- Swings the elbow of a fast delta robot: light, stiff, 360 a year.
- Datum: shoulder axis, with the elbow axis parallel at 120 mm.
- Shoulder: a reducer output with a 36 mm pilot 2 mm high, eight M3 threads on a 43 mm circle (first at 22.5° from the arm) and a 3 mm dowel hole on the same circle at 0°. A 33 x 1.5 mm O-ring must seal the pilot's end. A shaft end with an 11 mm washer and a screw turns inside the pilot, and the screw's head stands 1.15 mm past the pilot's end.
- Elbow: two flanged bearings 8 x 12 x 3.5, flanges 13.6 x 0.8, their flange seats 15 mm apart.
- Peak torque 9 N m; two rods, 27.5 mm each side of the arm's middle, pull up to 50 N each and lean up to 52° sideways.
- At 30° above level the arm's back meets a 20 mm domed buffer.
- For calibration, the level arm must touch a 3 mm pin at 31.5 mm radius, nearly straight above the shoulder (88.8° up from the arm).
- Indoors, grease at the hub.

Low inertia with bending stiffness points to a ribbed beam, milled from 7075. The body is 15 mm thick, as the bearings ask, and tapers from 24 mm high at the hub to 17 mm at the elbow.

Five pockets, 12 mm deep, leave a 3 mm web and 2 mm ribs in a zigzag. At the first pocket the full 9 N m gives 9,000 / 765 = 12 MPa. Both leaning rods push the elbow sideways with 79 N, which gives 79 x 92 / 214 = 34 MPa. The pockets open on the reducer's side, in the same setup as the pilot bore. Their 2.5 mm corners suit a 4 mm cutter.

The pilot bore is 3.15 mm deep: 2 mm for the pilot and 1.15 mm to squeeze the O-ring. A 30 mm recess beyond it clears the shaft's end.

The elbow bore is 11.98 mm, held to H6, for a light press on the outer rings. A rounded lug on the hub, 6 mm proud, meets the calibration pin.

The part in CadQuery (millimetres):

```python
"""Upper arm."""

import math
import cadquery as cq

CLEAR = {2.5: 2.9, 3: 3.4, 4: 4.5, 5: 5.5, 6: 6.6, 8: 9}  # clearance holes
SINK = {3: 6, 4: 8, 5: 10, 6: 11, 8: 15}  # counterbores for ISO 4762 heads
TIGHT = -0.02
LEAD, SMALL_LEAD = 0.5, 0.3  # lead-in chamfers of bores
INSIDE_R = 2.1  # inside corners of the outline take a 4 mm cutter
ARM_L = 120
OUTPUT_PCD = 43
OUTPUT_PILOT = 36
RING_ANGLES = [22.5 + 45 * k for k in range(8)]
SEAL_GROOVE = (2, 1.15)
ARM_T, HUB_D, ARM_ROOT, ARM_TIP, ARM_NOSE, ARM_CHAMFER = 15, 52, 12, 8.5, 8.5, 3
HUB_RECESS, HUB_ROOM, HUB_SINK = (34, 1.5), (30, 8.5), 3.5  # diameter and depth of recess and room, depth of the counterbores
PILOT_H = 2  # of the reducer's output
HUB_SEAT = PILOT_H + SEAL_GROOVE[1]
LUG_ANGLE, LUG_R, LUG_D = 97, 28, 8
TRUSS, POCKET_DEEP, POCKET_R, RIB = (28, 40, 52, 68, 84, 99, 112), 12, 2.5, 2  # pockets between the ribs
BEARING = (8, 12, 3.5)
BEARING_SEAT = 11.98


def ring(pcd, angles):
    return [(pcd / 2 * math.cos(math.radians(a)), pcd / 2 * math.sin(math.radians(a))) for a in angles]


def lead_in(d, point, inward, size=LEAD):
    return cq.Solid.makeCone(d / 2 + size, d / 2, size, cq.Vector(*point), cq.Vector(*inward))


def arm_half(x):
    return ARM_ROOT + (ARM_TIP - ARM_ROOT) * (x - HUB_D / 2) / (ARM_L - HUB_D / 2)


def arm_cells():
    """The cells between the ribs of the arm's truss."""
    knot = lambda x, side: (x, side * (arm_half(x) - RIB / 2))
    start, *inner, end = TRUSS
    knots = [knot(x, (-1) ** (k + 1)) for k, x in enumerate(inner)]
    return [[knot(start, 1), knot(start, -1), *knots[:2]], *[knots[k:k + 3] for k in range(len(knots) - 2)], [*knots[-2:], knot(end, -1), knot(end, 1)]]


ARM_DOWEL = ring(OUTPUT_PCD, [0])[0]

nose, half = ARM_L + ARM_NOSE, ARM_T / 2
beam = (
    cq.Workplane("XZ")
    .polyline([(0, -arm_half(0)), (ARM_L, -ARM_TIP), (nose - ARM_CHAMFER, -ARM_TIP), (nose, ARM_CHAMFER - ARM_TIP),
               (nose, ARM_TIP - ARM_CHAMFER), (nose - ARM_CHAMFER, ARM_TIP), (ARM_L, ARM_TIP), (0, arm_half(0))])
    .close()
    .extrude(half, both=True)
)
lug = (
    cq.Workplane("XZ")
    .pushPoints(ring(LUG_R, [LUG_ANGLE]))
    .slot2D(LUG_R + LUG_D, LUG_D, LUG_ANGLE)
    .extrude(half, both=True)
)
arm = (
    cq.Workplane("XZ")
    .circle(HUB_D / 2)
    .extrude(half, both=True)
    .union(beam)
    .union(lug)
    .edges("|Y")
    .filter(lambda e: abs(math.hypot(e.Center().x, e.Center().z) - HUB_D / 2) < 0.01)
    .fillet(INSIDE_R)
)

for cell in arm_cells():
    pocket = (
        cq.Workplane("XZ", origin=(0, half, 0))
        .polyline(cell)
        .close()
        .offset2D(-RIB / 2, "intersection")
        .extrude(POCKET_DEEP)
        .edges("|Y")
        .fillet(POCKET_R)
    )
    arm = arm.cut(pocket)

# pilot on the reducer's output
arm = (
    arm.copyWorkplane(cq.Workplane("ZX", origin=(0, half, 0)))
    .moveTo(0, 0)
    .hole(OUTPUT_PILOT, HUB_SEAT)
    .moveTo(0, 0)
    .hole(*HUB_ROOM)
    .moveTo(ARM_DOWEL[1], ARM_DOWEL[0])
    .hole(3 + TIGHT, 6)
    .cut(lead_in(OUTPUT_PILOT, (0, half, 0), (0, -1, 0)))
)

arm = (
    arm.copyWorkplane(cq.Workplane("XZ", origin=(0, -half, 0)))
    .moveTo(0, 0)
    .hole(*HUB_RECESS)
    .pushPoints(ring(OUTPUT_PCD, RING_ANGLES))
    .cboreHole(CLEAR[3], SINK[3], HUB_SINK)
    .moveTo(ARM_L, 0)
    .hole(BEARING_SEAT)
    .cut(lead_in(BEARING[1], (ARM_L, half, 0), (0, -1, 0), SMALL_LEAD))
    .cut(lead_in(BEARING[1], (ARM_L, -half, 0), (0, 1, 0), SMALL_LEAD))
)

result = arm
```
